Design the see-through upper cover and mount of a sub-micro servo, 300,000 a year; X is from the case middle, Z from the base. It sits on a 20 x 8.2 mm body at Z 14.8, where a frame also takes two 1.6 mm screws 24 mm apart, and four 1.0 mm thread-forming screws come up at ±9.1, ±3.15 to Z 17.35. Lips on the body, 0.6 mm high, stand 0.05 mm inside the cover's side walls at X 5.1 to 7.7 and inside its +X end wall, and locate that end. Inside, at X -6.0, turn an output wheel (6.42 across, Z 17.3 to 21.05) and its 4.0 mm journal in a bush 6.72 across, Z 22.4 to 23.8, which has two notches for the stops, at least 24 degrees wide, in to a radius of 2.5 mm and centred 62 degrees either side of +X; the wheel's lug, 36 degrees wide and 3.2 mm in radius, points to -X and must stop 90 degrees either side against 31 N. At X -1.7 a 1.0 mm pin ends at Z 22.3 and carries a 6.53 mm wheel (Z 15.15 to 17.1) and a 3.33 mm pinion up to 21.05; at X 2.6 a 0.8 mm pin ends at 18.5, with its gear's top at 14.95.

The gears rise to different heights, so the roof follows them: a 7.9 mm tower over the output, a 4.6 mm boss over the pinion and 2.2 mm studs over the pins. That keeps the rest of the shoulder down at Z 19.3. Ordinary PA6 comes out milky, so this is a fine-crystalline, see-through grade, injected into a cold mould. It fills the thin walls this needs, 0.7 mm in general and 0.45 round the pinion.

The gear room, tower bore and pin seats all open downwards, so one core forms them. The tabs lie at the parting, 1 mm thick, with 1.8 mm holes.

The bush presses into a 6.7 mm seat under the tower's roof. Two ribs in the tower, 20 degrees wide, give the lug 0.7 mm² to hit: 44 MPa. The 1.0 mm pin is gripped by three flats, since it carries the loaded pinion and also locates this end of the cover. The other pin has a free 0.81 mm hole in a hanging boss that keeps its gear down. The screws form their threads in 0.85 mm pilots.

CAD program (CadQuery, mm):

```python
"""Top case."""

from math import cos, radians, sin, tan
import cadquery as cq

LENGTH, WIDTH, SHOULDER_Z = 20.0, 8.2, 19.3
TOP_SEAM_Z = 14.8
WALL, DRAFT = 0.7, 0.5
TIP_ROOM = 0.15  # between a wheel and the wall, which is relieved there
TOP_CORNER_R = 0.3
EDGE_R = 0.15
INNER_R = 0.25
PLAY, END_PLAY = 0.05, 0.04  # between pieces that locate each other, and at each thrust face
BORE_LEAD_IN = 0.1
CEILING_Z = SHOULDER_Z - WALL
OUTPUT_X = -6.0
CENTRES = 4.3
PIN_A_X = OUTPUT_X + CENTRES
PIN_B_X = PIN_A_X + CENTRES
SCREW_X, SCREW_Y, SCREW_BOSS_R = 9.1, 3.15, 1.0
SCREW_CLEAR_D, SCREW_PILOT_D, SCREW_PILOT_Z = 1.05, 0.85, 18.2
SCREW_PLACES = [(sx * SCREW_X, sy * SCREW_Y) for sx in (-1, 1) for sy in (-1, 1)]
TAB_SPAN, TAB_WIDTH, TAB_T, TAB_END_R, TAB_HOLE_D, TAB_HOLE_PITCH = 28.2, 7.8, 1.0, 3.7, 1.8, 24.0
TOWER_D, TOWER_TOP_Z, TOWER_BORE_D, TOWER_HOLE_D = 7.9, 24.5, 6.9, 4.3
BOSS_D, BOSS_TOP_Z, BOSS_ROOM_D = 4.6, 22.1, 3.7
STUD_D, STUD_A_TOP_Z, STUD_B_TOP_Z = 2.2, 22.7, 20.0
DIMPLE_AT, DIMPLE_D, DIMPLE_DEPTH, PIP_D = (1.8, 2.2), 1.4, 0.15, 0.5
WALL_RIB_X, WALL_RIB_W, WALL_RIB_Y = 1.4, 0.6, 3.25
STOP_ANGLE = 90
LUG_ANGLE = 36
STOP_RIB_ANGLE = 20
STOP_RIB_R = 2.55
STOP_RIB_AT = 180 - STOP_ANGLE - (LUG_ANGLE + STOP_RIB_ANGLE) / 2
BUSH_SEAT_D = 6.7
BUSH_H = 1.4
TOWER_CEILING_Z = TOWER_TOP_Z - WALL
BUSH_Z = TOWER_CEILING_Z - BUSH_H
MOTOR_Z = 12.0
THRUST_RIM = 0.3
HOLD_DOWN_D = 1.7
WHEEL_4 = dict(count=25, module=0.25, shift=-0.4, addendum=0.95, dedendum=1.2)
FACE_1, FACE_2, FACE_3, FACE_4, OUTPUT_FACE = 0.6, 0.8, 0.95, 1.95, 3.75
WHEEL_GAP = 0.2  # end play brings two wheels 3 x END_PLAY closer at most, and their bores let the rims tilt by 0.07
GEAR_2_Z = MOTOR_Z + WHEEL_GAP
GEAR_3_Z = GEAR_2_Z + FACE_2 + WHEEL_GAP
WHEEL_1_Z = GEAR_3_Z + FACE_3 + WHEEL_GAP
GEAR_4_Z = WHEEL_1_Z + FACE_1 + WHEEL_GAP
OUTPUT_Z = GEAR_4_Z + FACE_4 + WHEEL_GAP
OUTPUT_TOP_Z = OUTPUT_Z + OUTPUT_FACE
PIN_A_D = 1.0
PIN_A_TOP_Z = 22.3
PIN_B_D = 0.8
PIN_PRESS = 0.03
SEAT_PLAY = 0.01
SLOPE = tan(radians(DRAFT))


def level(z, x=0, y=0):
    return cq.Workplane("XY", origin=(x, y, z))


def polar(r, angle):
    return r * cos(angle), r * sin(angle)


def tip_d(teeth):
    return teeth["module"] * (teeth["count"] + 2 * (teeth["addendum"] + teeth["shift"]))


def disc(x, d, z):
    return level(z, x).circle(d / 2)


def rounded(length, width, r):
    return cq.Sketch().rect(length, width).vertices().fillet(r)


def sectors(x, inner_r, outer_r, width, directions, z):
    """Pieces of a ring about that X, each width degrees wide."""
    sketch = level(z, x)
    for direction in directions:
        start, middle, end = [radians(direction + k * width / 2) for k in (-1, 0, 1)]
        sketch = (
            sketch.moveTo(*polar(inner_r, start))
            .threePointArc(polar(inner_r, middle), polar(inner_r, end))
            .lineTo(*polar(outer_r, end))
            .threePointArc(polar(outer_r, middle), polar(outer_r, start))
            .close()
        )
    return sketch


def room(inset, z, to_z, end_r):
    """The inside of a case part, between its walls and screw bosses."""
    bosses = (
        level(z)
        .pushPoints([(SCREW_X, -SCREW_Y), (SCREW_X, SCREW_Y)])
        .circle(SCREW_BOSS_R)
        .extrude(to_z - z, taper=-DRAFT)
    )
    return (
        level(z)
        .rect(LENGTH - 2 * inset, WIDTH - 2 * inset)
        .extrude(to_z - z, taper=DRAFT)
        .cut(bosses)
        .cut(bosses.rotate((0, 0, 0), (0, 0, 1), 180))
        .faces(">Z")
        .edges()
        .fillet(end_r)
    )


def rib_pair(x, width, inner_y, z):
    """Ribs that face each other on the broad walls at that X, rooted in the middle of the wall."""
    depth = (WIDTH - WALL) / 2 - inner_y
    return level(z, x).rarray(1, 2 * inner_y + depth, 1, 2).rect(width, depth)


def facing(x, z, way):
    """The plane of a hole's mouth at that X and height, which looks up (1) or down (-1)."""
    return cq.Plane(origin=(x, 0, z), normal=(0, 0, way))


def pin_seat(d, depth):
    """A blind hole below z = 0, with a lead-in. Three narrow flats grip the pin and give, so that the boss round it is hardly stretched."""
    r = (d + SEAT_PLAY) / 2
    flats = level(0).polygon(3, (d - PIN_PRESS) / cos(radians(60))).extrude(-depth)
    lead_in = level(0).circle(r - PIN_PRESS + BORE_LEAD_IN).extrude(-BORE_LEAD_IN, taper=45)
    return level(0).circle(r).extrude(-depth).intersect(flats).union(lead_in)


case = (
    level(TOP_SEAM_Z)
    .placeSketch(rounded(LENGTH, WIDTH, TOP_CORNER_R))
    .extrude(SHOULDER_Z - TOP_SEAM_Z, taper=DRAFT)
    .faces(">Z")
    .edges()
    .fillet(EDGE_R)
)

# Mounting tabs
tabs = (
    level(TOP_SEAM_Z)
    .placeSketch(rounded(TAB_SPAN, TAB_WIDTH, TAB_END_R))
    .extrude(TAB_T, taper=2 * DRAFT)
)
tab_holes = level(TOP_SEAM_Z).rarray(TAB_HOLE_PITCH, 1, 2, 1).circle(TAB_HOLE_D / 2).extrude(TAB_T)
case = case.union(tabs).cut(tab_holes)

# Tower, the boss over the last pinion, and the studs over the pins
root_z = SHOULDER_Z - WALL / 2
for x, d, top_z in (
    (OUTPUT_X, TOWER_D, TOWER_TOP_Z),
    (PIN_A_X, BOSS_D, BOSS_TOP_Z),
    (PIN_A_X, STUD_D, STUD_A_TOP_Z),
    (PIN_B_X, STUD_D, STUD_B_TOP_Z),
):
    turret = disc(x, d, root_z).extrude(top_z - root_z, taper=DRAFT).faces(">Z").edges().fillet(EDGE_R)
    case = case.union(turret)

# The ring round a gate's pip
dimple = level(SHOULDER_Z, *DIMPLE_AT).circle(DIMPLE_D / 2).circle(PIP_D / 2).extrude(-DIMPLE_DEPTH)
case = case.cut(dimple)

# Gear room
wheel_room_d = tip_d(WHEEL_4) + 2 * (TIP_ROOM + SLOPE * (CEILING_Z - TOP_SEAM_Z))
case = (
    case.cut(room(WALL, TOP_SEAM_Z, CEILING_Z, INNER_R))
    .cut(disc(PIN_A_X, wheel_room_d, TOP_SEAM_Z).extrude(CEILING_Z - TOP_SEAM_Z, taper=DRAFT))
    .cut(disc(OUTPUT_X, TOWER_BORE_D, TOP_SEAM_Z).extrude(BUSH_Z - TOP_SEAM_Z, taper=DRAFT))
    .cut(disc(OUTPUT_X, BUSH_SEAT_D, BUSH_Z).extrude(BUSH_H))
    .cut(disc(OUTPUT_X, TOWER_HOLE_D, TOWER_CEILING_Z).extrude(WALL))
    .cut(disc(PIN_A_X, BOSS_ROOM_D, CEILING_Z).extrude(OUTPUT_TOP_Z + TIP_ROOM - CEILING_Z, taper=DRAFT))
)

# Ribs on the broad walls
ribs = rib_pair(WALL_RIB_X, WALL_RIB_W, WALL_RIB_Y, CEILING_Z).extrude(TOP_SEAM_Z - CEILING_Z, taper=DRAFT)
case = case.union(ribs)

# Stops for the output's lug
stop_z = OUTPUT_TOP_Z + WHEEL_GAP
stops = sectors(OUTPUT_X, STOP_RIB_R, TOWER_BORE_D / 2, STOP_RIB_ANGLE, (STOP_RIB_AT, -STOP_RIB_AT), stop_z)
case = case.union(stops.extrude(TOWER_CEILING_Z - stop_z))

# Upper pin seats, in bosses that hold gears 4 and 1 down. Pin A bears 22 MPa here at stall, half the yield of conditioned nylon, and its grip keeps the lid on
seat_a_z, seat_b_z = OUTPUT_TOP_Z + END_PLAY, WHEEL_1_Z + FACE_1 + END_PLAY
seat_a = pin_seat(PIN_A_D, PIN_A_TOP_Z + PLAY - seat_a_z).val().moved(facing(PIN_A_X, seat_a_z, -1).location)
case = (
    case.union(disc(PIN_A_X, PIN_A_D + 2 * THRUST_RIM, seat_a_z).extrude(TIP_ROOM))
    .union(disc(PIN_B_X, HOLD_DOWN_D, CEILING_Z).extrude(seat_b_z - CEILING_Z, taper=DRAFT))
    .cut(cq.Workplane(obj=seat_a))
    .copyWorkplane(cq.Workplane(facing(PIN_B_X, seat_b_z, -1)))
    .cskHole(PIN_B_D + SEAT_PLAY, PIN_B_D + 2 * BORE_LEAD_IN, 90, SHOULDER_Z - seat_b_z)
)

# Pilots for the case screws
case = (
    case.copyWorkplane(cq.Workplane(facing(0, TOP_SEAM_Z, -1)))
    .pushPoints(SCREW_PLACES)
    .cskHole(SCREW_PILOT_D, SCREW_CLEAR_D, 90, SCREW_PILOT_Z - TOP_SEAM_Z)
)

result = case
```
